A cap closes the flange end of a ball screw nut, centring a soft sealing ring on the screw's axis and holding it down. From the nut's front face, the nut offers a 51.8 recess 2 deep, a raised collar of 74.6 bore and 1.5 height, and four M3 threads on a 66 circle, 5.5 deep. The ring is 47 in diameter, stands on the recess floor, and has a shoulder at 13.05 that must be squeezed by 0.25; above that its nose is 43.8 across and ends at 14.5. The cap meets oil, grease that escapes past the ring, -20 to +80 °C and, in transit, the push of the 2 kg nut against a wire stop. There is 18 mm of height free above the face, and 3,000 are needed a year.

The cap sees only the ring's squeeze, its own screws and the nut's push against the transit stop, so plastic will do. I choose acetal, which stands up to oil and holds its size, and mould it.

A 51.6 spigot centres it in the recess and stops 0.2 short of the floor, so the cap seats on the nut's face. Inside, a bore that narrows from 47.6 at the mouth to 47.2 guides the ring. A lip with its underside at 12.8 gives the squeeze, and its 44 hole centres the nose.

A solid cap would be over 13 mm thick between bore and rim, and would sink as it cools. I core it from the hidden side, mostly to walls of about 2.2. Four bosses run down to the face and take the screws' clamping. The foot is 74.2 across and has no draft where it stands in the collar; the walls above have 1°.

CAD program (CadQuery, mm):

```python
"""Front cap."""

from math import radians, tan
import cadquery as cq

COLLAR_BORE = 74.6
SEAT_R = 25.9
SEAT_H = 2
SEAT_PLAY = 0.1
DRAFT, WALL = 1, 2.2
CAP_D = COLLAR_BORE - 0.4
FRONT_H = 12
NOSE_H = 15
FOOT_H = 2.2  # the foot has no draft: the front cap's sits in the collar
SKIRT_H, SKIRT_STEP, BEAD_R, BEAD_H, NOSE_R, LIP_R, CAP_EDGE = 9.5, 0.4, 29.5, 1, 27, 22, 0.5
SCREW_CIRCLE = 66
SCREW_HOLE = 3.4
BOSS_D = 6.4
WIPER_R = 23.5
WIPER_PLAY = 0.1


def lean(height):
    return height * tan(radians(DRAFT))


def cap(height, outside):
    """A cored cap. Its hub holds the wiper, and spigots into the body's recess."""
    hub, spigot, roof, skirt = WIPER_R + WIPER_PLAY, SEAT_R - SEAT_PLAY, height - WALL, CAP_D / 2 - WALL
    lip, end = NOSE_H - WALL, 2 * SEAT_PLAY - SEAT_H
    section = cq.Sketch().polygon([
        (CAP_D / 2, 0), (CAP_D / 2, FOOT_H), *outside, (NOSE_R, NOSE_H), (LIP_R + lean(WALL), NOSE_H), (LIP_R, lip),
        (hub, lip), (hub + lean(lip), end), (spigot - CAP_EDGE, end), (spigot, end + CAP_EDGE), (spigot, 0), (spigot + lean(roof), roof),
        (skirt - lean(roof), roof), (skirt, 0), (CAP_D / 2, 0),
    ])
    corners = [(CAP_D / 2, height), (NOSE_R, NOSE_H), (spigot, roof), (skirt, roof), (NOSE_R, outside[-1][1])]
    for x, y in corners:
        section = section.vertices(cq.selectors.NearestToPointSelector((x, y, 0))).fillet(CAP_EDGE).reset()
    body = cq.Workplane("XZ").placeSketch(section).revolve(360, (0, 0, 0), (0, 1, 0))

    boss = cq.Solid.makeCone(BOSS_D / 2, BOSS_D / 2 + lean(roof), roof)
    hole = cq.Solid.makeCone(SCREW_HOLE / 2 + lean(height) * 0.6, SCREW_HOLE / 2, height)
    screws = cq.Workplane("XY").polarArray(SCREW_CIRCLE / 2, 0, 360, 4)
    return (
        body
        .union(screws.eachpoint(lambda loc: boss.moved(loc)))
        .cut(screws.eachpoint(lambda loc: hole.moved(loc)))
    )


r, bead = CAP_D / 2 - lean(SKIRT_H - FOOT_H), FRONT_H + BEAD_H

result = cap(FRONT_H, [(r, SKIRT_H), (r - SKIRT_STEP, SKIRT_H), (r - SKIRT_STEP - lean(FRONT_H - SKIRT_H), FRONT_H),
                       (BEAD_R + lean(BEAD_H), FRONT_H), (BEAD_R, bead), (NOSE_R + lean(NOSE_H - bead), bead)])
```
